A ball bushing and a rod cover sit 1.5 mm apart in a 12 mm cylinder seat, and this part keeps them there while end-stop blows estimated at 300 N pass through it. The cover's face has an open pocket, 9 mm in diameter and 2.4 mm deep, holding a rod seal 2 mm high that must not drop out; the bushing's end seal lies 0.36 mm below its steel rim, inside 9.6 mm diameter, and must not be touched. Chamfers leave the cover's rim flat from 9.6 to 11.54 mm diameter. A 6 mm rod slides through, and 20,000 pieces are needed a year.

The load has to pass through the outer rims only, while the middle retains one seal and avoids another. The piece is a ring of 11.8 mm diameter, 1.5 mm thick, with a spigot 8.8 mm wide and 0.2 mm high on each face.

On the cover's side the spigot closes the pocket to 2.2 mm, so the 2 mm seal is held with a little play. On the bushing's side it enters the 0.36 mm recess and still clears the end seal by 0.16 mm. Because both faces are alike, it can't be fitted the wrong way round.

Acetal carries 300 N on about 31 mm² of rim at 10 MPa. It is injection moulded, with a 0.6 mm deep flat on the edge for the gate, whose stub would otherwise rub the seat. The 6.4 mm bore is chamfered at both ends and stays off the rod.

The model, in build123d:

```python
"""Bearing spacer. Alike on both sides: one spigot closes the rod seal's pocket, the other stays clear of the bushing's end seal."""

from build123d import *

LEAD_IN = 0.3
SEAT_D = 12  # H7, for the 6 x 12 x 19 ball bushing and the rod cover
ROD_SEAL_OD = 9
MOULDED_PLAY = 0.2
GATE_FLAT = 0.6  # keeps the gate's stub off the seat
SPACER_T = 1.5
SPACER_BORE = 6.4
SPACER_SPIGOT = 0.2


def rims(part, d):
    """The circular edges of that diameter."""
    return part.edges().filter_by(GeomType.CIRCLE).filter_by(lambda edge: abs(2 * edge.radius - d) < 1e-4)


d = SEAT_D - MOULDED_PLAY
with BuildPart() as spacer:
    with BuildSketch():
        Circle(d / 2)
        split(bisect_by=Plane.YZ.offset(d / 2 - GATE_FLAT), keep=Keep.BOTTOM)
    extrude(amount=SPACER_T)
    with Locations((0, 0, SPACER_T / 2)):
        Cylinder((ROD_SEAL_OD - MOULDED_PLAY) / 2, SPACER_T + 2 * SPACER_SPIGOT)
    Hole(SPACER_BORE / 2)
    chamfer(rims(spacer, SPACER_BORE), LEAD_IN)

result = spacer.part
```
